- Brings drive for a robot's wrist tilt through the forearm: 4,400 rpm, 3.2 N m peak, reversing.
- Datum: apex of the front mitre gear; distances run rearward.
- Mitre gear: bore 17, keyed, 15 to 31 mm. An M4 set screw at 25 bears on its key.
- Front bearing: 17 × 30 × 7, at 31 to 38. It locates the tube, on which retaining compound holds its inner ring.
- Lip seal for an 18 mm shaft: 39 to 46.
- Rear bearing: 17 × 30 × 7, at 569 to 576. Here the tube must be free to grow.
- Belt pulley: bore 17, keyed, 577 to 589. An M4 set screw at 580.5 bears on its key.
- Around most of the length: another rotating tube of 20 mm bore.
- Inside: an 8 mm shaft turning at its own speed, with a steady bearing of Ø12 at 255 to 258 and an 8 × 12 × 3 seal at the front end.
- 200 a year.

The space between the inner bearing's Ø12 and the outer tube's Ø20 fixes the wall. I take Ø18 outside and 12 inside, leaving 1 mm of running room all round.

Honed C45 tube gives a bore in which the steady bearing can slide. Turning makes the ends, milling the keyseats, and induction hardening and grinding the seal track.

- **Ends:** Ø16.98 for bearings, gear and pulley. The front shoulder is only 0.46 mm high, and the rounded corner of the locating bearing's ring can take up all of that, so retaining compound must hold the ring; the rear has no stop against its bearing.
- **Seal track:** Ø17.9 over 14 mm, ground below the tube's skin. The lip runs at π × 17.9 × 4,400 / 60,000 = 4.1 m/s, which would wear soft C45, so the track is hardened to 55 HRC before it is ground.
- **Fitting the seal:** a keyseat and a square step of 0.46 mm lie in front of the track, with no lead-in, and can cut the lip. So the tube goes through the seal under a thin steel cap, bored 17 and Ø18 outside, which covers the front 23.5 mm. The step stays square, so that the cap's edge closes against it; the lip then slides down 0.05 mm onto the track. The cap's nose tapers to Ø15 and is open, since the 8 mm shaft already stands out of the tube. The front bearing goes on after the cap is off.
- **Keys:** 3 mm wide and 1.8 deep. Only 0.7 mm of wall remains beneath them, so nothing larger fits. The set screws press the keys onto this wall; their torque needs a trial on a sample, with a gauge in the bore.
- **Strength:** the wall's middle line encloses about 160 mm², so the thin wall under a keyseat sees 3,200 / (2 × 160 × 0.7) = 14 MPa.
- **Whirl:** over 538 mm between bearings the bare tube whirls near 9,100 rpm, twice its speed. The shaft inside lowers that, so it needs a running test.

CAD program (build123d, mm):

```python
"""Middle tube. Of honed tube, in which the centre shaft's steady bearing slides.
z runs forward, and the front mitre gear's apex lies at z = 480."""

from types import SimpleNamespace as Sizes
from build123d import *

FOREARM_LENGTH = 695
LEAD = 0.5
SLIP, FLOAT = 0.02, 1  # play under a hub, and at a bearing's ring that slides or is bonded; end room where the tube grows
KEY, SMALL_KEY = Sizes(w=3, depth=1.8, hub=1.4), Sizes(w=2, depth=1.2, hub=1)  # DIN 6885 A: the largest that the tubes' walls take, and the centre shaft's
KEY_L, KEY_BEHIND = 10, 2  # their length, and their middle from a hub's set screw
PITCH = {3: 0.5, 4: 0.7, 5: 0.8, 6: 1, 8: 1.25, 10: 1.5, 12: 1.75}
TAP_DRILL = {3: 2.5, 4: 3.3, 5: 4.2, 6: 5, 8: 6.8, 10: 8.5, 12: 10.2}
B6903 = (17, 30, 7, 21.2)
B608 = (8, 22, 7, 12.5)
A6_SEAL = (14, 24, 7)
MITRE = Sizes(module=1.5, teeth=24, face=7, back=30, hub=30, boss=1, screw_at=25, backlash=0.12)
PULLEY_W = 11.5
PULLEY_RIM_H = 1.5
CENTRE_D = 8
SHAFT_END = 14.5
MIDDLE_TUBE = (18, 12)
TUBE_TRACK = (17.9, 14)
A5_BELT_X = -117
A4_BELT_X = -96
END_SCREW = 4
END_THREAD = 8
MIDDLE_HUB = (34, 7)
OUTER_HUB = (42, 10)
A5_APEX = -215
GEAR_BEARING = MITRE.back + MITRE.boss  # from a mitre gear's apex to the bearing behind it
PULLEY_L = PULLEY_W + PULLEY_RIM_H
FRONT = Location(Plane.YZ)
CUT = Mode.SUBTRACT


def up(z):
    return Pos(0, 0, z)


def spin(angle):
    return Rot(0, 0, angle)


def half_section(*corners, lead=LEAD):
    """A turned half section through (diameter, z) or (diameter, z, chamfer); every square outside corner gets a lead-in."""
    points = [Vector(c[0] / 2, 0, c[1]) for c in corners]
    around = list(zip(points[-1:] + points[:-1], points, points[1:] + points[:1]))
    hand = sum(p.cross(q).Y for _, p, q in around)
    outline = []
    for corner, (a, p, b) in zip(corners, around):
        square = p.X > 0 and (p - a).cross(b - p).Y * hand > 0 and abs((p - a).dot(b - p)) < 1e-6 and min((p - a).length, (b - p).length) > 0.1
        size = corner[2] if len(corner) > 2 else min(lead, 0.4 * (p - a).length, 0.4 * (b - p).length) * square
        outline += [p + (a - p).normalized() * size, p + (b - p).normalized() * size] if size else [p]
    return Face(Wire.make_polygon(outline))


def tapped(seats, size, depth, pitch=None, drilled=None):
    """Blind threads; the tap drill goes three pitches deeper, or as deep as drilled."""
    core = size - pitch if pitch else TAP_DRILL[size]
    floor = -(drilled or depth + 3 * (pitch or PITCH[size]))
    shape = Solid.revolve(half_section((0, 0), (size, 0), (size, -depth), (core, -depth), (core, floor), (0, floor - 0.3 * core), lead=0), 360, Axis.Z)
    with Locations(*seats):
        add(shape, mode=CUT)


def key_of(d):
    return KEY if d > CENTRE_D else SMALL_KEY


def key_place(d, z):
    """The floor of a keyseat in a shaft of diameter d."""
    return up(z) * FRONT * up(d / 2 - key_of(d).depth) * spin(90)


def key_shape(place, key=KEY, mode=Mode.ADD):
    with BuildSketch(Plane(place)) as outline:
        SlotOverall(KEY_L, key.w)
    extrude(outline.sketch, key.w, mode=mode)


def keyseat(d, z):
    key_shape(key_place(d, z), key_of(d), CUT)


MIDDLE_SCREW_Z, OUTER_SCREW_Z = (PULLEY_L + hub[1] / 2 for hub in (MIDDLE_HUB, OUTER_HUB))
TUBE_GEAR_X = FOREARM_LENGTH + A5_APEX - GEAR_BEARING
TUBE_TRACK_X = TUBE_GEAR_X - B6903[2] - TUBE_TRACK[1]
# The step in front of the seal's track is square: there ends the cap that leads the lip over the keyseat.
MIDDLE_STEPS = ((B6903[0] - SLIP, A5_BELT_X + B608[2] + FLOAT, A4_BELT_X + B6903[2] + FLOAT), (MIDDLE_TUBE[0], A4_BELT_X + B6903[2] + FLOAT, TUBE_TRACK_X),
                (TUBE_TRACK[0], TUBE_TRACK_X, TUBE_GEAR_X - B6903[2]), (B6903[0] - SLIP, TUBE_GEAR_X - B6903[2], FOREARM_LENGTH + A5_APEX - SHAFT_END))
MITRE_KEY = MITRE.screw_at - KEY_BEHIND
MIDDLE_KEYS = (A5_BELT_X + MIDDLE_SCREW_Z - KEY_BEHIND, FOREARM_LENGTH + A5_APEX - MITRE_KEY)
steps = MIDDLE_STEPS
bore_d = MIDDLE_TUBE[1]
keys = MIDDLE_KEYS
end_screw = False

start, end = steps[0][1], steps[-1][2]
with BuildPart() as part:
    revolve(half_section((bore_d, start), *[(d, z, LEAD * (z in (start, end) or (d, z) == (A6_SEAL[0] - SLIP, z1))) for d, z0, z1 in steps for z in (z0, z1)], (bore_d, end)), Axis.Z)
    for z in keys:
        keyseat(round(steps[0][0]), z)
    if end_screw:
        tapped([up(end)], END_SCREW, END_THREAD)

result = part.part
```
